A belt pulley sits on a stepper's 8 mm shaft, and the belt pulls it sideways with 140 N at rest. This part holds the shaft's free end, so that the pull does not hang on the motor alone. Heights are from the mounting floor, positions from the shaft's axis; the belt leaves toward +x.

- Shaft ends at 28.5 mm. Pulley: 23 mm across its flanges, top at 22.7 mm. Belt centre at 13.4 mm.
- Bearing: 688, 8 x 16 x 5 mm.
- M3 threads in the floor at x ±7, y ±22.5.
- Side walls of the trough at y ±26.5. Guide blocks pass outside y ±25 from 9 mm up, and outside y ±19 from 19.5 mm up.
- A carriage passes over at 29.5 mm; its belt clamp comes as near as x = 13.5 mm.
- The bearing must find the shaft's axis at assembly.
- 2,400 a year.

The bearing has to sit above the pulley and below the carriage, which leaves 6.8 mm of height. The tunnel's roof is at 23.1 mm, 0.4 mm over the pulley. The 5 mm bearing is pressed in from below against a 0.8 mm lip, and the top ends at 28.9 mm, 0.6 mm under the carriage.

The tunnel is 25 mm wide for the 23 mm flanges. With 6 mm walls the body is 37 mm wide, 0.5 mm inside the guide blocks on each side. The feet spread to 52 mm, but are only 4 mm high, so they and their screw heads stay below the blocks. A length of 22 mm keeps 2.5 mm from the belt clamp at its nearest.

It is milled from 6061-T6 flat bar. Tunnel, bearing seat and soles are cut in one set-up from below, which keeps the seat square to the floor. The screw holes are 3.4 mm, so the shaft centres the bridge before the screws are tightened.

The model, in CadQuery:

```python
"""Bearing bridge. Its bearing takes two thirds of the belt's pull off the motor; the shaft centres it before the screws are tightened. Here z = 0 is the motor's flange, 6.5 mm under the mounting floor."""

import cadquery as cq

SIDES = (-1, 1)
CLEARANCE = {3: 3.4, 4: 4.5, 5: 5.5, 6: 6.6}
LEAD_IN = 0.4
WALL = 6.5  # from the motor's flange up to the mounting floor
PULLEY_HUB_L = 7.5
PULLEY_FLANGE_T = 1.2
PULLEY_FACE = 16.3
PULLEY_Z = 3
RIM_Z, RIM_L = PULLEY_Z + PULLEY_HUB_L, PULLEY_FACE + 2 * PULLEY_FLANGE_T  # a pulley over its flanges
CARRIAGE_Z = 36  # underside of each carriage, over the belt
SHAFT_BEARING_D, SHAFT_BEARING_W = 16, 5
BRIDGE_L, BRIDGE_IN, BRIDGE_OUT, BRIDGE_FOOT, BRIDGE_FOOT_T, BRIDGE_CHAMFER = 22, 12.5, 18.5, 26, 4, 3  # over the pulley, with a bearing for the shaft's end
BRIDGE_ROOF, BRIDGE_TOP, BRIDGE_SEAT, BRIDGE_EYE = RIM_Z + RIM_L + 0.4, CARRIAGE_Z - 0.6, SHAFT_BEARING_D - 0.01, 14
BRIDGE_SCREWS = [(s * 7, t * 22.5) for s in SIDES for t in SIDES]

# The pulley's tunnel is part of the section
foot = WALL + BRIDGE_FOOT_T
half = [
    (BRIDGE_IN, BRIDGE_ROOF),
    (BRIDGE_IN, WALL),
    (BRIDGE_FOOT, WALL),
    (BRIDGE_FOOT, foot),
    (BRIDGE_OUT, foot),
    (BRIDGE_OUT, BRIDGE_TOP - BRIDGE_CHAMFER),
    (BRIDGE_OUT - BRIDGE_CHAMFER, BRIDGE_TOP),
]
bridge = (
    cq.Workplane("YZ")
    .polyline(half + [(-y, z) for y, z in reversed(half)])
    .close()
    .extrude(BRIDGE_L / 2, both=True)
)

# In the tunnel's roof, the seat of the shaft's outer bearing, with its lead-in and the eye above
seat = (
    cq.Workplane("XZ")
    .polyline([
        (0, BRIDGE_ROOF),
        (BRIDGE_SEAT / 2 + LEAD_IN, BRIDGE_ROOF),
        (BRIDGE_SEAT / 2, BRIDGE_ROOF + LEAD_IN),
        (BRIDGE_SEAT / 2, BRIDGE_ROOF + SHAFT_BEARING_W),
        (BRIDGE_EYE / 2, BRIDGE_ROOF + SHAFT_BEARING_W),
        (BRIDGE_EYE / 2, BRIDGE_TOP),
        (0, BRIDGE_TOP),
    ])
    .close()
    .revolve(360, (0, 0), (0, 1))
)
bridge = bridge.cut(seat)

# Screw holes through the feet
bridge = (
    bridge.copyWorkplane(cq.Workplane("XY", origin=(0, 0, foot)))
    .pushPoints(BRIDGE_SCREWS)
    .hole(CLEARANCE[3], BRIDGE_FOOT_T)
)

result = bridge
```
